A wrist exoskeleton gets power and data through a small circuit board that lies on the table beside the patient. This part houses it and keeps pulls on the cables away from the connectors.

- Datum: the board's centre. Board 27 × 23 × 1.2 mm, corners rounded 1 mm, solder tails 1.2 mm long underneath.
- One end, at −x: a socket 9.9 wide and 6.1 high, in the middle. Other end, at +x: two sockets 7.9 wide and 4.8 high, at 5 mm either side of the middle. All open outward, level with the board's ends, and are soldered on beforehand.
- Three flat cables, 4 mm wide and 1.3 mm thick, one to each socket; each is secured by a 2.5 × 1 mm cable tie.
- A separate lid closes the top. Two 2.2 × 9.5 mm screws reach it from below, through the board at x = −9.5, y = ±8.6; their heads are 4.2 mm across and 1.8 mm high.
- Indoors, knocked about on a table. 100 a year.

The board comes with its sockets on, so it must drop in from above. The sockets end level with it, 0.3 mm inside the end walls, but their plugs reach out through these. The end walls therefore have windows: 10.5 mm wide for the single socket, 18.5 mm for the pair. They run up to the rim, so until the cables are tied the board can also go in and out with its plugs on.

Inside, the board has 0.3 mm of play all round. It rests on two pads and on a round support at each screw, 2.4 mm above the floor, so the 1.2 mm solder tails stay clear. The screw heads lie in pockets 2 mm deep, and the box stands flat.

For the cables, a flat tail 12 mm long and 2.4 mm thick runs out at each end. Small bridges stand on it, one for each cable. The tie passes through a tunnel of 3 by 1.3 mm and clamps the cable on top, so a pull ends in the tail and not in the plug.

Walls are 1.4 mm. Bridges with tunnels would need slides in a mould; sintered PA12 makes them without tooling.

The part in CadQuery (millimetres):

```python
"""Junction box. The origin lies under the board's centre, in the box's underside; x runs toward the pair of sockets."""

import cadquery as cq

BRIDGE_L, BRIDGE_W, BRIDGE_H = 5.6, 4, 2.6
TUNNEL_W, TUNNEL_H = 3, 1.3
BOX_WALL, BOX_PLAY, BOX_R = 1.4, 0.3, 3
BOARD_L, BOARD_W, BOARD_T, BOARD_R = 27, 23, 1.2, 1
BOARD_Z = 3.8
BOX_L, BOX_W = (side + 2 * (BOX_PLAY + BOX_WALL) for side in (BOARD_L, BOARD_W))
BOX_H = BOARD_Z + BOARD_T + 6.6
LID_SCREWS = [(-9.5, -8.6), (-9.5, 8.6)]
LID_SCREW_HOLE = 2.5
LID_SCREW_Z = 2  # the heads lie in the box's floor
LEAD_SOCKET_Y = (-5, 5)
TAIL_L, TAIL_W, TAIL_T = 12, 18, 2.4  # one at each end carries the bridges

XH_WIDTH = 9.9  # JST S3B-XH-A
PH_WIDTH = 7.9  # JST S3B-PH-K
BRIDGE_X = BOX_L / 2 + TAIL_L - BRIDGE_L / 2
LEAD_BRIDGES = [(BRIDGE_X, y, TAIL_T) for y in LEAD_SOCKET_Y]
TETHER_BRIDGE = (-BRIDGE_X, 0, TAIL_T)


def rounded_box(length, width, height, radius):
    """A block that stands on the XY plane, with its upright edges rounded."""
    return cq.Workplane("XY").box(length, width, height, centered=(True, True, False)).edges("|Z").fillet(radius)


def tie_bridge(place):
    """It stands on a place; the lead lies on it along x, and the tie passes through it along y."""
    tunnel = cq.Workplane("XY").box(TUNNEL_W, BRIDGE_W, TUNNEL_H, centered=(True, True, False))
    return (
        cq.Workplane("XY")
        .box(BRIDGE_L, BRIDGE_W, BRIDGE_H, centered=(True, True, False))
        .cut(tunnel)
        .translate(place)
    )


def socket_windows():
    """The ways through the box's end walls: one for the tether's plug, one for both leads' plugs."""
    widths = {-1: XH_WIDTH, 1: PH_WIDTH + LEAD_SOCKET_Y[1] - LEAD_SOCKET_Y[0]}
    return [
        cq.Workplane("XY")
        .box(4, width + 0.6, BOX_H, centered=(True, True, False))
        .translate((side * (BOARD_L / 2 + 1), 0, BOARD_Z + BOARD_T))
        for side, width in widths.items()
    ]


box = rounded_box(BOX_L, BOX_W, BOX_H, BOX_R)
box = box.union(rounded_box(BOX_L + 2 * TAIL_L, TAIL_W, TAIL_T, 1.5))
box = box.cut(
    rounded_box(BOARD_L + 2 * BOX_PLAY, BOARD_W + 2 * BOX_PLAY, BOX_H, BOARD_R).translate((0, 0, BOX_WALL))
)

ledges = (
    cq.Workplane("XY", origin=(0, 0, BOX_WALL))
    .pushPoints([(BOARD_L / 2 - 1, side * (BOARD_W / 2 - 0.5)) for side in (-1, 1)])
    .rect(5, 2)
    .extrude(BOARD_Z - BOX_WALL)
)
posts = (
    cq.Workplane("XY", origin=(0, 0, BOX_WALL))
    .pushPoints(LID_SCREWS)
    .circle(3.5)
    .extrude(BOARD_Z - BOX_WALL)
)
box = box.union(ledges).union(posts)

for window in socket_windows():
    box = box.cut(window)

box = (
    box.faces("<Z")
    .workplane(origin=(0, 0, 0))
    .pushPoints(LID_SCREWS)
    .cboreHole(LID_SCREW_HOLE, 4.7, LID_SCREW_Z, depth=BOARD_Z)
)

for place in (*LEAD_BRIDGES, TETHER_BRIDGE):
    box = box.union(tie_bridge(place))

result = box
```
